Please design the strip that closes the underside of a hollow white ABS towel bar, so that its front and ends resist twist as a tube. We need 40,000 a year.

It lies in a rebate 2.6 mm deep. Datum: the bar's centre in plan, x along it, y toward the wall. The rebate's outer edge is a slot shape, 577.8 × 77.8 overall. Its inner edge has half-round ends of radius 29.6 about x = ±250 and runs straight at y = 26.2, with 13.1 corner radii. Toward the wall, the rebate stops at x = ±246.8, over cross walls 0.9 thick centred on ±247.5. Elsewhere it offers a 1.2 mm land along each edge.

A boss of radius 4 at (0, -41.7) cuts into the outer edge, which also has a relief 0.5 deep and 8 long at x = 16.

The seam carries about 5 N/mm of shear. The room is wet, and trapped water must get out.

The strip has to become one with an ABS body, so it is ABS too, injection moulded and ultrasonically welded. It follows the rebate as an open C with 0.2 mm of play all round, and the boss centres it lengthwise.

The 2.6 mm depth is shared between a 2.2 mm plate and a 0.4 mm energy director. This ridge runs all round the top face, 0.8 mm wide and bevelled to a 0.2 mm crest so that it melts first. It lies over the 1.2 mm lands and, at the two ends, over the cross walls. Only at the boss, where the land runs out, do about 3 mm of seam stay unwelded. If it melts to its full width, 5 N/mm gives 5 / 0.8 = 6 MPa in the weld.

A sealed tube would hold any water that got in, so a 5 mm hole toward each end vents and drains it. Holes of 2.5 mm would vent but not drain well enough: a drop hanging from one holds up 4 × 0.072 / (9810 × 0.0025) = 0.012 m, or 12 mm, of water. Less the 2.2 mm plate and the drop's own 1.3 mm, some 8 mm can stand on the strip. At 5 mm the same sum gives 5.9 - 2.2 - 2.5, or about 1 mm, which can dry out through the holes. They fit between the ridges, 7.1 mm apart. The moulding gate goes at x = 16, where the relief has room for its stub.

The model, in FreeCAD:

```python
"""Sole."""

import FreeCAD as App
import Part
from FreeCAD import Vector
from math import radians, tan

LENGTH, DEPTH, HEIGHT = 581, 81, 40
DRAFT = 1
LEDGE = 14  # top edge along the rear run
BLEND_R = 12  # where the sloped ends meet the rear face
FOOT = 12  # width of the front and ends at the lower edge
END_R = DEPTH / 2
STRAIGHT = LENGTH - DEPTH
LEAN = tan(radians(DRAFT))
LEDGE_Y = END_R - HEIGHT * LEAN - LEDGE
BAND_WALL = 2.8
WALL = 2.3
SOLE, SOLE_PLAY, LAND = 2.2, 0.2, 1.2
RIDGE_IN, RIDGE_W, RIDGE_H, RIDGE_BEVEL = 0.3, 0.8, 0.4, 0.3  # energy director, drawn before it melts
GATE_PAD = 8  # the bar's outer wall keeps its full width here, for the bar's own gate and to centre the sole
VENT_D = 5  # a hole toward each end for the tube to breathe and drain; in a small one a hanging drop holds the water up
RAIL_L = 490
RAIL_ROOM = 2.5
BULKHEAD_X = RAIL_L / 2 + RAIL_ROOM


def slot(r, height):
    """Plate with round ends of radius r, centred on the origin."""
    x = STRAIGHT / 2
    wire = Part.Wire([
        Part.LineSegment(Vector(-x, -r, 0), Vector(x, -r, 0)).toShape(),
        Part.Arc(Vector(x, -r, 0), Vector(x + r, 0, 0), Vector(x, r, 0)).toShape(),
        Part.LineSegment(Vector(x, r, 0), Vector(-x, r, 0)).toShape(),
        Part.Arc(Vector(-x, r, 0), Vector(-x - r, 0, 0), Vector(-x, -r, 0)).toShape(),
    ])
    return Part.Face(wire).extrude(Vector(0, 0, height))


def rebate(inset, height):
    """Plate in the plan of the step round the channel's mouth, or of what lies so far inside it."""
    lip = WALL - LAND + inset
    hole_r = END_R - FOOT + lip
    plan_r = END_R - BAND_WALL + LAND - inset
    rear = Part.makeBox(
        LENGTH, END_R, height, Vector(-LENGTH / 2, LEDGE_Y - HEIGHT * LEAN + lip, 0)
    )
    hole = slot(hole_r, height).cut(rear).removeSplitter()
    corners = [
        e for e in hole.Edges
        if abs(e.CenterOfMass.z - height / 2) < 1e-4 and e.CenterOfMass.y > 0
    ]
    hole = hole.makeFillet(BLEND_R + lip, corners)
    bay_l = 2 * (BULKHEAD_X - RIDGE_IN + inset) - RIDGE_W
    bay = Part.makeBox(bay_l, END_R, height, Vector(-bay_l / 2, 0, 0))
    pad = Part.makeCylinder(
        GATE_PAD / 2 + inset, height, Vector(0, BAND_WALL - END_R - GATE_PAD / 2, 0)
    )
    return slot(plan_r, height).cut(hole).cut(bay).cut(pad).removeSplitter()


vents = [
    Part.makeCylinder(VENT_D / 2, SOLE, Vector(side * STRAIGHT / 2, FOOT / 2 - END_R, 0))
    for side in (-1, 1)
]
ridge = rebate(RIDGE_IN, RIDGE_H).cut(rebate(RIDGE_IN + RIDGE_W, RIDGE_H))

# Energy director all round the top face; it meets the rebate's lands and the bulkheads
sole = rebate(SOLE_PLAY, SOLE)
for vent in vents:
    sole = sole.cut(vent)
sole = sole.fuse(ridge.translated(Vector(0, 0, SOLE))).removeSplitter()
crest = [e for e in sole.Edges if e.CenterOfMass.z > SOLE + RIDGE_H - 1e-4]
sole = sole.makeChamfer(RIDGE_BEVEL, crest)

result = sole
Part.show(result)
```
